Design the core of a free-turning roller for a mecanum wheel. An elastic tread is moulded over it: 130 long, 54 across in the middle and 35 at the ends, crowned to a 229 radius. The tread should be 4 to 8 thick.

Positions count from the roller's middle. A fixed 14 mm axle runs through. At each end sits a needle cup, 20 outside and 16 long, and a thrust washer, 14.2 × 26, bears on the core's end face at 63. The cups must take no thrust.

The floor presses with 2.45 kN anywhere up to 64 from the middle, and pushes up to 2.6 kN along the roller. That push must not strip the tread off. Floors are wet at times. Yearly need: 3,200.

The push along the roller decides the outside. A smooth core would leave it all to the bond, so ten grooves, 2 wide and 0.8 deep at a 12 pitch, key the tread as well. The surface is then phosphated and sprayed with bonding agent.

The outside is crowned from 40 in the middle to 26.5 at the ends, which follows the tread and leaves it 7 thick in the middle and about 5 at the core's ends. The 26.5 end face also backs the 26 mm washer out to its rim.

Each cup's seat is 19.985 for a press fit and 16.5 deep. The cup therefore lies 0.5 below the face, and the washer touches only the core. Between the seats an 18 bore clears the axle by 2 all round. The wall over the cup is 3.25 at its thinnest.

At 3,200 a year this is bar work, so I choose free-cutting 11SMnPb30 and turn each half with its own seat.

CAD program (FreeCAD, mm):

```python
"""Roller core. Z runs along the roller from one end face of the core, so the roller's middle is at z = 63."""

import math
import FreeCAD as App
import Part
from FreeCAD import Vector

N7 = 0.015  # undersize of the seat of a turning outer ring
ROLLER_L = 130
TREAD_LIP = 2
CORE_L = ROLLER_L - 2 * TREAD_LIP
CORE_D, CORE_END_D, CORE_BORE = 40, 26.5, 18  # crowned steel core under 5 to 7 of tread
CORE_CROWN_R = ((CORE_L / 2) ** 2 + ((CORE_D - CORE_END_D) / 2) ** 2) / (CORE_D - CORE_END_D)
KEYS, KEY_PITCH, KEY_W, KEY_DEPTH = 10, 12, 2, 0.8  # a roller pushes along its axis, so grooves round the core key the tread
ROLLER_BEARING = (14, 20, 16)
CORE_SEAT = ROLLER_BEARING[2] + 0.5  # the cup lies below the core's end, so that it takes no thrust
SEAT_R = (ROLLER_BEARING[1] - N7) / 2
BORE_R = CORE_BORE / 2
BORE_EDGE = 0.3  # edge break of the seats and the bore
KEYS_AT = [KEY_PITCH * (k - (KEYS - 1) / 2) for k in range(KEYS)]


def section(points):
    """Face in the XZ plane through corners (radius, z)."""
    corners = [Vector(r, 0, z) for r, z in points]
    return Part.Face(Part.makePolygon(corners + corners[:1]))


def core_d(s):
    """The core's diameter at a place along the roller, counted from its middle."""
    return CORE_D - 2 * (CORE_CROWN_R - math.sqrt(CORE_CROWN_R**2 - s**2))


def key_d(s):
    return round(core_d(s) - 2 * KEY_DEPTH, 1)


def core_outline():
    """Half section of the core without its bore, about the roller's middle."""
    end = CORE_L / 2
    low, high = Vector(CORE_END_D / 2, 0, -end), Vector(CORE_END_D / 2, 0, end)
    crown = Part.Arc(low, Vector(CORE_D / 2, 0, 0), high).toShape()
    sides = Part.makePolygon([high, Vector(0, 0, end), Vector(0, 0, -end), low])
    outline = Part.Face(Part.Wire([crown] + sides.Edges))
    keys = []
    for s in KEYS_AT:
        r0 = key_d(s) / 2
        r1 = r0 + 2 * KEY_DEPTH
        z0, z1 = s - KEY_W / 2, s + KEY_W / 2
        keys.append(section([(r0, z0), (r1, z0), (r1, z1), (r0, z1)]))
    return outline.cut(keys).Faces[0]


# Its outside is degreased, phosphated and sprayed with bonding agent before the tread is moulded on
core = core_outline().translated(Vector(0, 0, CORE_L / 2)).revolve(Vector(0, 0, 0), Vector(0, 0, 1), 360)
bore = section([
    (0, 0),
    (SEAT_R + BORE_EDGE, 0),
    (SEAT_R, BORE_EDGE),
    (SEAT_R, CORE_SEAT),
    (BORE_R + BORE_EDGE, CORE_SEAT),
    (BORE_R, CORE_SEAT + BORE_EDGE),
    (BORE_R, CORE_L - CORE_SEAT - BORE_EDGE),
    (BORE_R + BORE_EDGE, CORE_L - CORE_SEAT),
    (SEAT_R, CORE_L - CORE_SEAT),
    (SEAT_R, CORE_L - BORE_EDGE),
    (SEAT_R + BORE_EDGE, CORE_L),
    (0, CORE_L),
]).revolve(Vector(0, 0, 0), Vector(0, 0, 1), 360)

result = core.cut(bore)
Part.show(result)
```
